A bent bridge carries a conveyor's motor and gearbox over the top of its body. On each side its leg is bolted to a mount on the body wall; please design that mount.

From the wall's outer face, the inside of the leg stands 38.1 out. The leg is 5 thick and 210 long, and its lower edge is level with the bottom of the mount. It has two 11 mm holes, 165 apart and 19 above that edge, for M10 x 25 bolts with 0.9 thick washers. The wall is 3 mm mild steel and holds oil, so no bolt may go through it. An upright butt weld between two of its sheets crosses behind the mount, 14 from the mount's middle.

In a jam the leg presses down with 2.2 kN, pushes along the wall with 1.2 kN and twists the mount by 370 N m in the wall's plane. The bolts can only be reached from outside. Coolant splashes here. 300 a year.

The mount has to fill a 38.1 gap, hold two M10 threads and spread the leg's load over a thin wall.

Square mild steel bar of 38.1 is exactly the gap, so it needs only sawing to length, drilling and tapping. The wall's butt weld must be ground flush before the bar goes on, or the bar rocks on the bead and stands out too far. A folded bracket would need weld nuts and would bend more.

I make it 229 long, 9.5 past the leg at each end, which lengthens the welds along its top and bottom. The 2.2 kN acts about 40.6 from the wall, a moment of 89 N m. Shared between the upper and lower welds, 38.1 apart, that is 2.3 kN along 229, or 10 N per mm. The 370 N m of twist adds about 20 N per mm at the corners.

The threads go right through the bar, which is easier to tap than a blind hole. The bolt reaches 25 - 5 - 0.9 = 19.1 into it, nearly two diameters, and stops 19 short of the wall. The oil-tight wall stays whole.

CAD program (FreeCAD, mm):

```python
"""Saddle bar. The origin is the middle of the face that lies on the wall: x runs along the wall, y up, z out."""

import FreeCAD as App
import Part
from FreeCAD import Vector

SIDES = NEAR, FAR = -1, 1
SADDLE_BAR = 38.1
SADDLE_BAR_L = 229
SADDLE_BOLTS = 165
SADDLE_THREAD = 10
length = SADDLE_BAR_L
width = SADDLE_BAR
t = SADDLE_BAR
holes = [(side * SADDLE_BOLTS / 2, 0) for side in SIDES]
d = SADDLE_THREAD

flat = Part.makeBox(length, width, t, Vector(-length / 2, -width / 2, 0))
for x, y in holes:
    flat = flat.cut(Part.makeCylinder(d / 2, t + 2, Vector(x, y, -1)))

result = flat
Part.show(result)
```
